The body is the fixed column of a kitchen mixer, 60,000 a year; it carries the mixing cartridge and a swivelling spout sleeve. Heights are from the deck, positions from the axis, with the spout towards -x. An M33 x 1.5 shank from below clamps it onto a ring at 4 mm. Three 8 mm copper pipes come up: supplies at (0, ±10), mixed water at (7.6, 0). The 35 mm cartridge stands at 89 mm, with 9.5 mm face seals at (-4.5, ±7) for the supplies and (5.5, 0) for mixed water, and 3 mm pegs at (8, ±9); an M38 x 1 nut holds it from above. Bearing rings of 41.2 mm bore, pressing sideways with 121 N each, sit at 14 to 20 and 115 to 121 mm. Between them the sleeve's bore is 42 mm, with a race out to radius 22.7, up to 39 mm high, on the +x side. The race must stop at ±45° under 570 N. A 17 mm hose guide enters from the sleeve about 51 mm up, sloping down inward at 31°, and swings along; the 11.3 mm pull-out hose runs from it down through the column and the shank. Supplies see 1.75 MPa.

Water, threads and solder on one piece call for brass, CC754S. At this volume it is gravity die cast round sand cores, then turned at both ends and drilled.

Each supply pipe and its cartridge port lie 5.4 mm apart. Straight 6.5 mm drillings from below and above overlap over 7 mm of height and break into each other through a slot 3.6 mm wide, so no cross-drilling needs a plug. The drillings from below must end flat, as drawn, 2.5 mm under the seat: a 118° drill point would leave only 0.5 mm there.

The guide's swing sets the window: 42 mm high, open to -x, with a little over half the ring left. Reckoned as a half ring of 15 and 20 mm radius, it sees about 15 MPa when the spout's bearings load it with 11.1 N·m.

The stop is a cast lug, 14 mm high and 2.2 mm proud of the column. It overlaps the race's end by 1.2 mm, over which 570 N would give about 34 MPa. But the lug's round end, of 2.2 mm radius, meets the race's, of 2.5 mm, only along the edge of the sleeve's bore. There the brass beds in until a strip about 0.34 mm wide carries the load at its proof stress of 120 MPa; that takes less than 0.1 mm, and the stop holds. The thinnest wall, 1.5 mm, is outside the M38 thread.

The model, in FreeCAD:

```python
"""Body."""

import math

import FreeCAD as App
import Part
from FreeCAD import Vector

BODY_R, JOURNAL_R, JOURNAL_L, BODY_BORE = 20, 20.5, 15, 15
FOOT, FLOOR, SEAT, BODY_TOP = 4, 71, 89, 121
FOOT_THREAD, TOP_THREAD = 18, 112  # where the threads end
WINDOW, SWIVEL = (26, 68), 45  # hose window
STOP_LUG, STOP_ARC, STOP_END = (24, 38), 6, 2.2  # on the body: heights, half angle, end radius
SHANK_D = 33
SHANK_PITCH = 1.5
PIPE_D = 8
PIPE_IN = 7
PASSAGE = 15.5
SUPPLIES = [(0, 10), (0, -10)]
PIPE_X = 7.6
CARTRIDGE_R = 17.5
INLETS, OUTLET, PORT_D, PORT_DEPTH = [(-4.5, -7), (-4.5, 7)], (5.5, 0), 6.5, 9.5
PEGS, PEG_D, PEG_DEPTH = [(8, -9), (8, 9)], 3, 3
NUT_D = 38
NUT_PITCH = 1
GUIDE_R = 8.5


def tan(angle):
    return math.tan(math.radians(angle))


def post(d, z0, z1, places=((0, 0),)):
    """Pins or holes, d across, from z0 to z1."""
    pins = [Part.makeCylinder(d / 2, abs(z1 - z0), Vector(x, y, min(z0, z1))) for x, y in places]
    return pins[0] if len(pins) == 1 else Part.makeCompound(pins)


def tapped(d, pitch, mouth, end):
    """An inside thread, bored two pitches deeper for its run-out."""
    return post(d, mouth, end).fuse(post(d - pitch, mouth, run_out(pitch, mouth, end)))


def run_out(pitch, mouth, end):
    return end + math.copysign(2 * pitch, end - mouth)


def arc_band(radius, half, width, z0, z1):
    """A round-ended band, centred on +x."""
    inner, outer = radius - width / 2, radius + width / 2
    c, s = math.cos(math.radians(half)), math.sin(math.radians(half))
    tip_x, tip_y = radius * c - width / 2 * s, radius * s + width / 2 * c
    arcs = [
        [(outer * c, -outer * s), (outer, 0), (outer * c, outer * s)],
        [(outer * c, outer * s), (tip_x, tip_y), (inner * c, inner * s)],
        [(inner * c, inner * s), (inner, 0), (inner * c, -inner * s)],
        [(inner * c, -inner * s), (tip_x, -tip_y), (outer * c, -outer * s)],
    ]
    edges = [Part.Arc(*[Vector(x, y, z0) for x, y in arc]).toShape() for arc in arcs]
    return Part.Face(Part.Wire(edges)).extrude(Vector(0, 0, z1 - z0))


def hose_window():
    """The opening in the body through which the hose guide swings."""
    apex = (GUIDE_R + 1) / math.sin(math.radians(SWIVEL))
    spread = (30 + apex) * tan(SWIVEL)
    corners = [(apex, 0), (-30, spread), (-30, -spread), (apex, 0)]
    outline = Part.makePolygon([Vector(x, y, WINDOW[0]) for x, y in corners])
    wedge = Part.Face(outline).extrude(Vector(0, 0, WINDOW[1] - WINDOW[0]))
    # the sloping sides, top and bottom
    edges = [e for e in wedge.Edges if e.BoundBox.XLength > 1]
    return wedge.makeFillet(3, edges)


def body_column():
    """The body's outside."""
    low, high = FOOT + JOURNAL_L, BODY_TOP - JOURNAL_L
    chamfer = 0.3
    points = [(0, FOOT), (JOURNAL_R - chamfer, FOOT), (JOURNAL_R, FOOT + chamfer),
              (JOURNAL_R, low), (BODY_R, low + 2), (BODY_R, high - 2), (JOURNAL_R, high),
              (JOURNAL_R, BODY_TOP - chamfer), (JOURNAL_R - chamfer, BODY_TOP),
              (0, BODY_TOP), (0, FOOT)]
    profile = Part.Face(Part.makePolygon([Vector(x, 0, z) for x, z in points]))
    column = profile.revolve(Vector(0, 0, 0), Vector(0, 0, 1), 360)
    return column.fuse(arc_band(BODY_R, STOP_ARC, 2 * STOP_END, *STOP_LUG))  # stops the swivel


def body_room(start):
    """The cored room under the seat, with the window."""
    room = post(2 * BODY_BORE, start, FLOOR)
    rim = [e for e in room.Edges if e.BoundBox.ZMin > FLOOR - 0.1]
    return room.makeFillet(0.8, rim).fuse(hose_window())


# Carries the cartridge, the pipes and the sleeve
pipes = SUPPLIES + [(PIPE_X, 0)]
body = body_column()
for tool in (
    body_room(FOOT),
    tapped(SHANK_D, SHANK_PITCH, FOOT, FOOT_THREAD),
    post(2 * CARTRIDGE_R + 0.2, SEAT, BODY_TOP),
    tapped(NUT_D, NUT_PITCH, BODY_TOP, TOP_THREAD),
    post(PORT_D, SEAT - PORT_DEPTH, SEAT, INLETS + [OUTLET]),
    post(PEG_D + 0.2, SEAT - PEG_DEPTH, SEAT, PEGS),
    post(PORT_D, FLOOR, FLOOR + PASSAGE, pipes),
    post(PIPE_D + 0.1, FLOOR, FLOOR + PIPE_IN, pipes),
):
    body = body.cut(tool)

result = body.removeSplitter()
Part.show(result)
```
